On a drone's landing gear, a strut meets a skid at right angles. Two shells close round both tubes and hold them; this is one shell. Datum: where the tubes' axes cross; z up the strut, y along the skid, x square to both.

- Strut: 20 mm outside, ending at z = 8.3, with a 3.4 mm cross hole along x at z = 32.
- Skid: 16 mm outside with a 1.5 mm wall, running through, with a 4 mm hole along x through both walls at y = 0. It must not slide or turn.
- The ground lies 17.5 mm below the skid's axis, and the strut leans 21 degrees outward at the foot. The skid must flex 7 mm before the joint touches, so nothing may reach more than 10.5 mm below its axis.
- Load: 500 N upward at each joint in a hard landing.
- Wet grass, grit, sun; 1,600 a year, from as few tools as possible.

At 1,600 a year a small mould pays, and one mould is enough if both shells are the same. So each half has a screw boss on one side and a clearance hole on the other; turned half round the strut, it meets its twin. Glass-filled PA6 is stiff enough to clamp and tough enough for knocks.

The halves stop 0.8 mm apart, so the screws squeeze the tubes. An M3 bolt passes through the strut's hole at z = 32, and two 2.9 mm tapping screws pull the ears together above the skid. A 3.8 mm peg in each half enters the skid's hole and stops it from sliding or turning.

The wall is 3 mm round the strut. Round the skid it is 2.5 mm, but the barrel is raised 1 mm, so it is thinnest underneath and reaches only 9.6 mm below the axis. That leaves about 8 mm to the ground. The socket tapers into the barrel, so nothing hangs lower. Ears, boss and end faces have 1 degree of draft.

The part in build123d (millimetres):

```python
"""Tee half. Two of these, face to face, clamp a strut (along z) to a skid (along y). Each one's screw goes into the other's boss."""

from build123d import *

CLEAR = {2.5: 2.9, 3: 3.4, 4: 4.5, 5: 5.5}  # clearance holes
MOULD_DRAFT = 1
SKID_D = 16
SKID_WALL = 1.5
STRUT_D = 20
TEE_WALL, TEE_GAP, TEE_HEIGHT, TEE_WIDTH, TEE_BOLT_Z, TEE_SEAT_D, TEE_SEAT_X = 3, 0.8, 42, 40, 32, 7, 12.4
TEE_BARREL_WALL, TEE_BARREL_RISE = 2.5, 1  # the barrel is thinnest underneath, which leaves the skids their stroke
TEE_SCREW_Y, TEE_SCREW_Z, TEE_EAR_R, TEE_EAR_T = 16.8, 14.8, 4, 4
TEE_BOSS_D, TEE_BOSS_H, TEE_PILOT_D = 6.4, 9, 2.3
PEG_HOLE_D, PEG_PLAY = 4, 0.2  # a peg in each tee half places the skid
STRUT_FROM = SKID_D / 2 + 0.3
ON_BASE = (Align.CENTER, Align.CENTER, Align.MIN)


def drill(d, depth, at, along):
    """A flat-ended hole from a point, in a direction."""
    with Locations(Plane(at, z_dir=along)):
        Cylinder(d / 2, depth, align=ON_BASE, mode=Mode.SUBTRACT)


TEE_EAR_X = TEE_GAP / 2 + TEE_EAR_T


def tee_body(share, past, mode):
    """A barrel round the skid, and a socket that tapers into it, so that nothing hangs below the barrel. share: how much of the walls."""
    socket, barrel = STRUT_D / 2 + share * TEE_WALL, SKID_D / 2 + share * TEE_BARREL_WALL
    with BuildSketch(Plane.XZ) as section:
        Polygon((0, 0), (0, TEE_HEIGHT + past), (-socket, TEE_HEIGHT + past), (-socket, STRUT_FROM - 1), (0.5 - barrel, 0), align=None)
    revolve(section.sketch, Axis.Z, mode=mode)
    with Locations((0, 0, share * TEE_BARREL_RISE)):
        Cylinder(barrel, TEE_WIDTH + 2 * past, rotation=(90, 0, 0), mode=mode)


with BuildPart() as half:
    tee_body(1, 0, Mode.ADD)
    with BuildSketch(Plane.YZ):
        with Locations((0, TEE_SCREW_Z / 2 + TEE_EAR_R / 2 + 1)):
            RectangleRounded(2 * (TEE_SCREW_Y + TEE_EAR_R), TEE_SCREW_Z + TEE_EAR_R - 2, TEE_EAR_R)
    extrude(amount=TEE_EAR_X, taper=MOULD_DRAFT)
    drill(TEE_SEAT_D, TEE_WALL, (TEE_SEAT_X, 0, TEE_BOLT_Z), (1, 0, 0))
    with BuildSketch(Plane.YZ):
        with Locations((-TEE_SCREW_Y, TEE_SCREW_Z)):
            Circle(TEE_BOSS_D / 2)
    extrude(amount=TEE_GAP / 2 + TEE_BOSS_H, taper=MOULD_DRAFT)
    with BuildSketch(Plane.YZ):
        with Locations((0, TEE_HEIGHT)):
            Rectangle(TEE_WIDTH, 2 * TEE_HEIGHT, align=(Align.CENTER, Align.MAX))
    extrude(amount=STRUT_D, taper=MOULD_DRAFT, mode=Mode.INTERSECT)
    split(bisect_by=Plane.YZ.offset(TEE_GAP / 2), keep=Keep.TOP)
    tee_body(0, 1, Mode.SUBTRACT)
    with BuildSketch(Plane.YZ.offset(SKID_D / 2 + 1.5)):
        Circle((PEG_HOLE_D - PEG_PLAY) / 2)
    extrude(amount=-SKID_WALL - 1.5, taper=MOULD_DRAFT)
    for d, y, z in ((TEE_PILOT_D, -TEE_SCREW_Y, TEE_SCREW_Z), (CLEAR[3], TEE_SCREW_Y, TEE_SCREW_Z), (CLEAR[3], 0, TEE_BOLT_Z)):
        drill(d, STRUT_D, (0, y, z), (1, 0, 0))

result = half.part
```
